A cable conduit turns on a swivel above a robot's elbow motor. Its mounting plate needs a support that keeps all load off the plastic cover. Heights are from the adapter on which the motor stands, positions from the motor's axis, x toward the gripper.

- Motor: 60 mm square, 80 mm high.
- Adapter: M4 threads at x ±8.5, y ±41.5 mm.
- Mounting plate: underside at 115 mm. A lug hangs from it behind x = −26 mm, with M4 clearance holes at y ±8 mm, 7 mm below the underside. Its screws come from the rear and need threads.
- The housing wall stands at y ±49 mm. Behind the axis it curves in on a 37 mm radius about y ±12 mm.
- A person may tug the conduit sideways with 30 N, 204 mm up.
- The metal path also earths the swivel.
- 150 a year.

The motor fills the middle, so the support has to straddle it. Two legs stand 1.3 mm off its sides, joined at the rear by a web 32 mm high. The web starts at 83 mm, 3 mm above the motor, and holds two clinch nuts for the plate's screws, since the sheet is too thin for good threads.

I laser cut and bend it from 1.9 mm DC01 and zinc plate it, which keeps the earth path bare. One bent piece needs no welding and no tooling.

For a 30 N sideways tug I treat each leg as a cantilever: 15 × 115 over a section modulus of 26.5 mm³ gives 65 MPa, which mild steel carries. The legs are 44 mm wide for that reason. The tug acts 89 mm above the stand, which adds only a push and a pull along the legs, 30 × 89 / 64.5 = 41 N each. Their feet turn outward to the adapter's threads and end at 46.5 mm. The feet narrow to 24 mm at their tips, because square corners would run into the curved wall. Tips 26 mm wide would pass that wall by only 0.13 mm, less than the 0.25 mm play of the screws in their holes, so a foot could bind there. At 24 mm the gap is 0.47 mm.

The model, in build123d:

```python
"""Conduit stand. Two legs beside the elbow motor, joined above its rear edge by a web."""

from build123d import *

CLEAR = {3: 3.4, 4: 4.5, 5: 5.5, 6: 6.6, 8: 9}  # clearance holes, ISO 273
SHEET_T = 1.9
BEND_R = 1.5
CLINCH_NUT = (5.4, 0.9, 7.9, 2)
SEAT_T = 7
ADAPTER_H = 14
MOTOR_SEAT = SEAT_T + ADAPTER_H
FRAME_H = 37
WALL = 3
COVER_H = 110
COVER_TOP = FRAME_H + COVER_H
ROOF = COVER_TOP - WALL
LEG_W, LEG_Y, LEG_FOOT_Y, LEG_FOOT_W, LEG_FOOT_HOLE = 44, 31.3, 46.5, 24, (8.5, 41.5)  # the stand that carries the conduit
WEB_X = -26
WEB_H = 32
WEB_SCREW_Y = 8
WEB_SCREW_DROP = 7
CONDUIT_PLATE_T = 8
CONDUIT_LUG = (8, 28, 12)
LEG_H = ROOF - CONDUIT_PLATE_T - MOTOR_SEAT
FOOT_SCREWS = [(i * LEG_FOOT_HOLE[0], j * LEG_FOOT_HOLE[1]) for j in (1, -1) for i in (1, -1)]
WEB_SCREWS = [Pos(WEB_X - CONDUIT_LUG[0], side * WEB_SCREW_Y, -WEB_SCREW_DROP) * Rot(0, -90, 0) for side in (1, -1)]  # from the plate's underside
ON_END = (Align.CENTER, Align.CENTER, Align.MIN)


def rounds(spots, d, z0, z1, mode=Mode.SUBTRACT):
    """Upright holes, or with Mode.ADD bosses, from z0 to z1."""
    with Locations(*[(x, y, min(z0, z1)) for x, y in spots]):
        Cylinder(d / 2, abs(z1 - z0), align=ON_END, mode=mode)


def level(z):
    return Plane.XY.offset(z)


LEG_FOOT_TAPER = LEG_Y + SHEET_T + BEND_R + 1

outside, corner = LEG_Y + SHEET_T, BEND_R + SHEET_T
with BuildPart() as stand:
    with BuildSketch(Plane.YZ) as section:
        Polygon((LEG_FOOT_Y, 0), (LEG_FOOT_Y, SHEET_T), (outside, SHEET_T), (outside, LEG_H), (LEG_Y, LEG_H), (LEG_Y, 0), align=None)
        for spot, radius in (((outside, SHEET_T), BEND_R), ((LEG_Y, 0), corner)):
            fillet(section.vertices().sort_by_distance(spot)[0], radius)
    extrude(amount=LEG_W / 2, both=True)
    with BuildSketch():  # the foot's corners clear the frame's wall
        Polygon((LEG_W / 2, LEG_FOOT_TAPER), (LEG_W / 2, LEG_FOOT_Y), (LEG_FOOT_W / 2, LEG_FOOT_Y), align=None)
        mirror(about=Plane.YZ)
    extrude(amount=SHEET_T, both=True, mode=Mode.SUBTRACT)
    mirror(about=Plane.XZ)
    with BuildSketch(level(LEG_H)):
        RectangleRounded(-2 * WEB_X, 2 * outside, corner)
        RectangleRounded(-2 * (WEB_X + SHEET_T), 2 * LEG_Y, BEND_R, mode=Mode.SUBTRACT)
        with Locations((-LEG_W / 2, 0)):
            Rectangle(LEG_W, 2 * LEG_FOOT_Y, align=(Align.MAX, Align.CENTER), mode=Mode.INTERSECT)
    extrude(amount=-WEB_H)
    rounds(FOOT_SCREWS, CLEAR[4], 0, SHEET_T)
    with Locations(*[Pos(0, 0, LEG_H) * place for place in WEB_SCREWS]):
        Cylinder(CLINCH_NUT[0] / 2, 2 * (CONDUIT_LUG[0] + SHEET_T), mode=Mode.SUBTRACT)

result = stand.part
```
